Two flexible tubes hang from an adapter below a fibre duct. The adapter holds only their back halves; this piece closes the front. Datum: the coupler's end stop, at the duct's back face; "out" is toward the front.

- The adapter's half ends 35 mm out, in the plane of the tubes' axes, 22.5 mm either side.
- Its deck begins 16.5 mm above the stop. Its throats are 36 mm wide, narrowest 4.9 mm below the stop.
- Tubes begin 5.15 mm below the stop: crests 42.5 mm, valleys 38.5 mm, pitch 4.8 mm.
- A ledge 20.5 mm below the stop can carry the cover.
- Beads 12 to 23 mm below the stop reach 53.9 mm aside, 89.3 to 91 mm out.
- The coupler leaves an opening 92 mm wide at 35 mm out and 94.5 mm at 81 mm out, where its guide ends.
- The cover above ends 18 mm above the stop, its front 100 mm out.
- Cords bend at 30 mm radius or more. Removed by hand. UL 94 V-0; 10,000 a year.

This cover has two jobs: to complete the tubes' sockets and to close the duct's front. Both are moulded as one piece in ABS V0, drawn along the tubes, with a slide for the half sockets.

The inner part repeats the adapter's throats: 36 mm wide, with a 30 mm radius above. Three ribs enter the valleys of each tube. It stops 0.1 mm short of the adapter's half, so that the parting faces don't hold the cover off its seat. Its foot stands 0.2 mm above the ledge. Walls there are 1.8 mm, and the space between them is cored from below to avoid thick lumps.

The outer wall is 100 mm out at its lower end. Its top edge lies 1.5 mm below the cover above and, through draft, 0.3 mm further back. The front is 1.8 mm thick where the inner part is cored behind it; the skirts are 2.2 mm thick at the lower end and 1.5 mm at the top. Its skirts end 86 mm out, clear of the coupler's guide.

A barb on each skirt reaches 0.8 mm under the bead. Both run to the lower end, where the mould can form them without slots.

The model, in CadQuery:

```python
"""Adapter cover.

x runs down along the tubes from the end of the cover above, so the coupler's end stop is at x = 18.
z runs out from the duct's back face; "upper", "top" and "below" the split are meant along z, but TUBE_TOP is an x, where the tubes begin.
"""

from math import atan2, radians, sqrt, tan
import cadquery as cq

BASE, HEIGHT, WALL = 100, 100, 2.5
FLARE = 1.5  # degrees that the walls lean out
DRAFT = 0.5  # degrees on the upright faces of the mouldings
WALL_TOP, BEAD_OUT, BEAD_UNDER = 91, 1.5, 89.3  # the bead that a cover hooks under
COVER_HALF, COVER_WALL, COVER_CHAMFER, SKIRT_Z = 56.5, 2.2, 8.5, 86
BARB = 0.8
BARB_PLAY = 0.2
BARB_LAND = 0.5
BARB_LONG = 11
SEAM = 1.5
ADAPTER_LONG, TUBE_APART, TUBE_Z = 41, 45, 35
FUNNEL_INSET, FUNNEL_WALL, FUNNEL_R, THROAT_D, MOUTH_R = 5, 1.8, 30, 36, 2  # bell mouths over the tubes' cut ends
DIVIDER_WIDE, DIVIDER_R, POCKET_LONG, POCKET_DEEP = 5.2, 1.5, 9, 14  # a rounded, cored wall between them
SOCKET_RIBS, PARTING_PLAY = 3, 0.1  # each tube lies between two ribbed half sockets
TUBE_D = 42.5
VALLEY_D = 38.5
TUBE_PITCH = 4.8
CREST = 1.9
FLANK = 0.7
PLAY = 0.25
BEAD_Y = BASE / 2 + WALL_TOP * tan(radians(FLARE)) + BEAD_OUT
SOCKET_END = ADAPTER_LONG - WALL - BARB_PLAY
TUBE_TOP = SOCKET_END - SOCKET_RIBS * TUBE_PITCH - (TUBE_PITCH - CREST) / 2 + FLANK


def slope(degrees):
    return tan(radians(degrees))


def side(z):
    """The outside of a duct's wall at height z."""
    return BASE / 2 + z * slope(FLARE)


def both_sides(half):
    """A symmetric outline from its +x half."""
    return [*half, *[(-x, y) for x, y in reversed(half)]]


def cover_chamfer(inset):
    return COVER_CHAMFER - inset * (2 - sqrt(2))


def cover_outline(inset, under):
    """The outline of a cover, or of the room inside it."""
    half, top, edge = COVER_HALF - inset, HEIGHT - inset, cover_chamfer(inset)
    return both_sides([(half, under), (half, top - edge), (half - edge, top)])


def front_wall():
    """The cover's skirt and top, in line with the other covers."""
    long = ADAPTER_LONG - SEAM
    room = (
        cq.Workplane("YZ", origin=(SEAM, 0, 0))
        .polyline(cover_outline(COVER_WALL - long * slope(DRAFT), 0))
        .close()
        .extrude(long, taper=DRAFT)
    )
    return (
        cq.Workplane("YZ", origin=(ADAPTER_LONG, 0, 0))
        .polyline(cover_outline(0, SKIRT_Z))
        .close()
        .extrude(-long, taper=DRAFT)
        .cut(room)
    )


def barb():
    """The hook inside a moulded cover's skirt, with its lead-in."""
    skirt, root, tip, top = COVER_HALF - COVER_WALL, COVER_HALF - COVER_WALL / 2, BEAD_Y - BARB, BEAD_UNDER - BARB_PLAY
    return (
        cq.Workplane("YZ", origin=(ADAPTER_LONG, 0, 0))
        .polyline([(skirt, SKIRT_Z), (root, SKIRT_Z), (root, top), (tip, top), (tip, top - BARB_LAND)])
        .close()
        .extrude(-BARB_LONG)
    )


def at_tubes(shape):
    """One of the shape at each tube."""
    left, right = [shape.translate((0, s * TUBE_APART / 2, TUBE_Z)) for s in (1, -1)]
    return left.union(right)


def corrugations(inset, ribs):
    """(x, radius) along a tube's surface, from the middle of a valley to the middle of a valley."""
    crest, valley = TUBE_D / 2 - inset, VALLEY_D / 2 - inset
    half = CREST / 2 - inset * tan(atan2(crest - valley, FLANK) / 2)
    rib = [(-half - FLANK, valley), (-half, crest), (half, crest), (half + FLANK, valley)]
    return [(0, valley), *[((k + 0.5) * TUBE_PITCH + x, r) for k in range(ribs) for x, r in rib], (ribs * TUBE_PITCH, valley)]


def funnel_block(inset, start, end):
    """The upper part of the adapter's funnel, from just below the tubes' axes."""
    low, top = TUBE_Z - WALL, HEIGHT - max(inset, FUNNEL_WALL / 2)
    outline = both_sides([(side(z) - FUNNEL_INSET - inset, z) for z in (low, top)])
    return cq.Workplane("YZ", origin=(start, 0, 0)).polyline(outline).close().extrude(end - start, taper=DRAFT)


def bell_mouth():
    """The room in one bell mouth, with a rounded rim."""
    throat, centre = TUBE_TOP - PLAY, THROAT_D / 2 + FUNNEL_R
    across = throat - SEAM - MOUTH_R
    down = sqrt((FUNNEL_R - MOUTH_R) ** 2 - across**2)
    k = FUNNEL_R / (FUNNEL_R - MOUTH_R)
    return (
        cq.Workplane("XY")
        .moveTo(0, 0)
        .lineTo(0, centre)
        .lineTo(SEAM, centre)
        .lineTo(SEAM, centre - down)
        .tangentArcPoint((throat - k * across, centre - k * down), relative=False)
        .tangentArcPoint((throat, THROAT_D / 2), relative=False)
        .lineTo(throat, 0)
        .close()
        .revolve(360, (0, 0, 0), (1, 0, 0))
    )


def bell_wall(wall):
    """One bell mouth, filled, with a wall round it and round its socket."""
    throat, centre, radius = TUBE_TOP - PLAY, THROAT_D / 2 + FUNNEL_R, FUNNEL_R - wall
    socket = TUBE_D / 2 + PLAY + wall
    bell = (
        cq.Workplane("XY")
        .moveTo(0, 0)
        .lineTo(0, centre - sqrt(radius**2 - throat**2))
        .threePointArc((throat / 2, centre - sqrt(radius**2 - (throat / 2) ** 2)), (throat, centre - radius))
        .lineTo(throat, 0)
        .close()
        .revolve(360, (0, 0, 0), (1, 0, 0))
    )
    sleeve = (
        cq.Workplane("XY")
        .polyline([(0, 0), (ADAPTER_LONG, 0), (ADAPTER_LONG, socket - throat * slope(DRAFT)), (0, socket + throat * slope(DRAFT))])
        .close()
        .revolve(360, (0, 0, 0), (1, 0, 0))
    )
    return bell.union(sleeve)


def tube_socket():
    """The room for a tube's end: a shoulder above it, and a rib in each of its first valleys."""
    ribs = [(TUBE_TOP + x, r) for x, r in corrugations(-PLAY, SOCKET_RIBS + 1)[1:]]
    return (
        cq.Workplane("XY")
        .polyline([(TUBE_TOP - PLAY, 0), (ribs[-1][0], 0), *reversed(ribs), (TUBE_TOP - PLAY, ribs[0][1])])
        .close()
        .revolve(360, (0, 0, 0), (1, 0, 0))
    )


def funnel_hollow(wall, radius):
    """What is cored out of the funnel, with walls of that thickness, and corners of that radius."""
    hollow = funnel_block(wall, ADAPTER_LONG, SEAM + wall).cut(at_tubes(bell_wall(wall)))
    # half as much round the sockets, where the walls are thick already
    bell_top = TUBE_Z + FUNNEL_R
    for low, high, r in ((bell_top, HEIGHT, radius), (TUBE_Z, bell_top, radius / 2)):
        hollow = hollow.edges().filter(lambda e: low < e.Center().z < high and e.Center().x < SOCKET_END).fillet(r)
    return hollow


def divider_pocket():
    """Cores out the wall between the two throats, from the funnel's split."""
    wide, floor = TUBE_APART - THROAT_D - 2 * FUNNEL_WALL, TUBE_TOP - PLAY - FUNNEL_WALL
    return (
        cq.Workplane("XY", origin=(0, 0, TUBE_Z))
        .polyline([(floor - POCKET_LONG, FUNNEL_WALL / 2), (floor - POCKET_LONG, -FUNNEL_WALL / 2), (floor, -wide / 2), (floor, wide / 2)])
        .close()
        .extrude(POCKET_DEEP, taper=DRAFT)
    )


def funnel_mouths():
    """The room in both bell mouths, with a divider between them."""
    root = DIVIDER_WIDE / 2
    tip = root - (TUBE_TOP - 2 * SEAM) * slope(2 * FLARE)
    divider = (
        cq.Workplane("XY")
        .polyline([(2 * SEAM, -tip), (TUBE_TOP, -root), (TUBE_TOP, root), (2 * SEAM, tip)])
        .close()
        .extrude(HEIGHT)
        .edges("|Z")
        .edges("<X")
        .fillet(DIVIDER_R)
    )
    return at_tubes(bell_mouth()).intersect(funnel_block(FUNNEL_WALL, 0, TUBE_TOP)).cut(divider)


def is_eave(edge):
    """Whether it is one of the long inner corners under the chamfers."""
    c = edge.Center()
    return (
        edge.Length() > ADAPTER_LONG / 2
        and BEAD_UNDER < c.z < HEIGHT - COVER_WALL / 2
        and BASE / 2 - FUNNEL_INSET < abs(c.y) < COVER_HALF - COVER_WALL / 2
    )


cover = funnel_block(0, SOCKET_END, SEAM).union(front_wall())
cover = cover.edges().filter(is_eave).fillet(COVER_WALL / 2)  # under both chamfers

# the adapter has the half below the split
below = cq.Workplane("XY").box(4 * ADAPTER_LONG, 2 * HEIGHT, TUBE_Z + PARTING_PLAY, centered=(True, True, False))
cover = (
    cover.cut(below)
    .cut(funnel_hollow(FUNNEL_WALL, FUNNEL_WALL / 2))
    .cut(funnel_mouths())
    .cut(divider_pocket())
    .cut(at_tubes(tube_socket()))
)

cover = cover.union(barb()).union(barb().mirror("XZ"))

result = cover
```
